A drone's battery hangs under its deck and is changed in the field, by hand. Design the carrier; five a year.

Datum: the battery's centre in plan, x along it, and the deck's underside, z = 0.
- Battery: 138 x 58 x 32 mm, 590 g, slid in from +x. Screw heads stand 2.5 mm below the deck.
- Six hanging standoffs end at z = -25, at x = ±60, y = -51, -42 and 35, each taking an M2.5 screw from below.
- A strap, 20 x 1.2 mm, runs round the battery's ends and under the carrier, and must not get lost when open.
- Two hood screws at x = ±65, y = -26 are turned from below by a straight driver, with the battery out.
- In a crash the battery presses down with about 130 N.
- Nothing may hang below z = -56, because of stones.
- Keep it light.

The shape is a trough with many small features and no flat blank in it, and five a year rule out a mould, so it is sintered in PA12.

Walls and floor are 2 mm, opened between ribs to save weight, with a thicker brim tying the ribs' tops. The inside is 59.6 mm wide, 0.8 mm a side over the battery. The trough's top edge is 5 mm under the deck, clear of the screw heads. A 16 mm high wall at -x stops the battery, and a funnel flaring 3 mm at +x guides it in by feel. Both are split for the strap, which passes through two loops under the floor and stays there. The loops end at z = -43.

Four lugs, 9 x 3 mm, reach the standoffs. At the front a quarter of the crash load acts 10 mm from the nearest screw: 32 x 10 / 8.7 mm³ = 37 MPa across the screw's hole, against the 45 MPa or so that PA12 bears. A 6 mm hole in the floor and a notch in the funnel's lip let the driver through.

CAD program (build123d, mm):

```python
"""Battery cradle. A ribbed trough with a wall at its left end, a funnel at its right, and two loops for the strap.
The origin is the drone's, not the brief's datum: here the battery's centre is at y = 16, and the deck's underside at z = -18."""

from build123d import *

M3_CLEAR = 3.2
DECK_Z = -18
BATTERY_L = 138
BATTERY_W = 58
BATTERY_H = 32
BATTERY_Y = 16
BATTERY_TOP = -23
CRADLE_L, CRADLE_WALL, CRADLE_PLAY, RIB_W, RIB_X = 124, 2, 0.8, 5, (-55, -30, 0, 30, 55)
BRIM_H, BRIM_T, BRIM_L = 5, 4, 113  # ties the ribs' tops
HANGER_L, HANGER_X, HANGER_Y, LUG_T = 25, 60, (-35, -26, 51), 3
STRAP_W = 20
STRAP_LOOP_X = 30
STRAP_LOOP_W = 5
END_WALL_H, FUNNEL_L, FUNNEL_FLARE, DRIVER_HOLE = 16, 5, 3, 6
HOOD_BOSS = (65, -10)
HANGERS = [(x, y) for x in (-HANGER_X, HANGER_X) for y in HANGER_Y]

inside, floor = BATTERY_W + 2 * CRADLE_PLAY, BATTERY_TOP - BATTERY_H
lug_z = DECK_Z - HANGER_L
with BuildPart() as cradle:
    with BuildSketch(Plane.YZ):
        with Locations((BATTERY_Y, floor - CRADLE_WALL)):
            Rectangle(inside + 2 * CRADLE_WALL, BATTERY_H + CRADLE_WALL, align=(Align.CENTER, Align.MIN))
        with Locations((BATTERY_Y, floor)):
            Rectangle(inside, BATTERY_H, align=(Align.CENTER, Align.MIN), mode=Mode.SUBTRACT)
    extrude(amount=CRADLE_L / 2, both=True)
    with BuildSketch(Plane.XZ.offset(-BATTERY_Y)):
        for a, b in zip(RIB_X, RIB_X[1:]):
            with Locations(((a + b) / 2, floor + 3)):
                RectangleRounded(b - a - RIB_W, BATTERY_H - 3 - BRIM_H, 2, align=(Align.CENTER, Align.MIN))
    extrude(amount=BATTERY_W, both=True, mode=Mode.SUBTRACT)
    with BuildSketch(Plane.XY.offset(floor)):
        for a, b in zip(RIB_X, RIB_X[1:]):
            with Locations(((a + b) / 2, BATTERY_Y)), GridLocations(0, 28, 1, 2):
                RectangleRounded(b - a - RIB_W, 22, 3)
    extrude(amount=-CRADLE_WALL, mode=Mode.SUBTRACT)
    for side in (-1, 1):
        with BuildSketch(Plane.XZ.offset(-BATTERY_Y - side * (inside / 2 + CRADLE_WALL))), Locations((0, lug_z - LUG_T)):
            Rectangle(BRIM_L, BATTERY_TOP - lug_z + LUG_T, align=(Align.CENTER, Align.MIN))
            Rectangle(BRIM_L - 2 * BRIM_T, BATTERY_TOP - BRIM_H - lug_z + LUG_T, align=(Align.CENTER, Align.MIN), mode=Mode.SUBTRACT)
        extrude(amount=-side * BRIM_T)
    with BuildSketch(Plane.XY.offset(lug_z)):
        front, rear = BATTERY_Y - inside / 2, BATTERY_Y + inside / 2
        for y0, y1 in ((HANGER_Y[0] - 4, front), (rear, HANGER_Y[-1] + 4)):
            with Locations((-HANGER_X, (y0 + y1) / 2), (HANGER_X, (y0 + y1) / 2)):
                RectangleRounded(9, y1 - y0, 1)
        with Locations(*HANGERS):
            Circle(M3_CLEAR / 2, mode=Mode.SUBTRACT)
    extrude(amount=-LUG_T)
    # The end wall, in two halves with the strap between them
    with BuildSketch(Plane.XZ.offset(-BATTERY_Y)):
        a, b, z = -CRADLE_L / 2, -BATTERY_L / 2, floor - CRADLE_WALL
        Polygon((a, z), (a, floor), (b, floor), (b, floor + END_WALL_H), (b - CRADLE_WALL, floor + END_WALL_H), (b - CRADLE_WALL, z), align=None)
    extrude(amount=inside / 2 + CRADLE_WALL, both=True)
    with Locations(*[(a, BATTERY_Y + side * (inside + CRADLE_WALL) / 2, floor) for side in (-1, 1)]):
        Box(a - b, CRADLE_WALL, END_WALL_H, align=(Align.MAX, Align.CENTER, Align.MIN))
    with Locations((a, BATTERY_Y, z)):
        Box(BATTERY_L, STRAP_W + 2, BATTERY_H, align=(Align.MAX, Align.CENTER, Align.MIN), mode=Mode.SUBTRACT)
    # The funnel; the strap passes through a gap in its lip
    with BuildPart() as funnel:
        for wall, mode in ((CRADLE_WALL, Mode.ADD), (0, Mode.SUBTRACT)):
            for x, flare in ((CRADLE_L / 2, 0), (CRADLE_L / 2 + FUNNEL_L, FUNNEL_FLARE)):
                with BuildSketch(Plane.YZ.offset(x)), Locations((BATTERY_Y, BATTERY_TOP)):
                    Rectangle(inside + 2 * (wall + flare), BATTERY_H + wall + flare, align=(Align.CENTER, Align.MAX))
            loft(mode=mode)
        with Locations((CRADLE_L / 2, BATTERY_Y, floor)):
            Box(2 * FUNNEL_L, STRAP_W + 2, BATTERY_H, align=(Align.MIN, Align.CENTER, Align.CENTER), mode=Mode.SUBTRACT)
    add(funnel.part)
    with BuildSketch(Plane.XY.offset(floor)):
        x, w = CRADLE_L / 2, inside / 2
        Polygon((x, BATTERY_Y - w), (x + FUNNEL_L, BATTERY_Y - w - FUNNEL_FLARE), (x + FUNNEL_L, BATTERY_Y + w + FUNNEL_FLARE), (x, BATTERY_Y + w), align=None)
    extrude(amount=BATTERY_H, mode=Mode.SUBTRACT)
    with BuildSketch(*[Plane.YZ.offset(side * STRAP_LOOP_X) for side in (-1, 1)]), Locations((BATTERY_Y, z)):
        Rectangle(STRAP_W + 2 + 2 * CRADLE_WALL, 2 * CRADLE_WALL, align=(Align.CENTER, Align.MAX))
        Rectangle(STRAP_W + 2, CRADLE_WALL, align=(Align.CENTER, Align.MAX), mode=Mode.SUBTRACT)
    extrude(amount=STRAP_LOOP_W / 2, both=True)
    # A hole in the floor and a notch in the funnel's lip let a straight driver reach the hood's screws
    with BuildSketch(Plane.XY.offset(floor)):
        x, y = HOOD_BOSS
        with Locations((-x, y)):
            Circle(DRIVER_HOLE / 2)
        with Locations((x + FUNNEL_L / 2, y)):
            SlotCenterToCenter(FUNNEL_L, DRIVER_HOLE)
    extrude(amount=-CRADLE_WALL - FUNNEL_FLARE, mode=Mode.SUBTRACT)

result = cradle.part
```
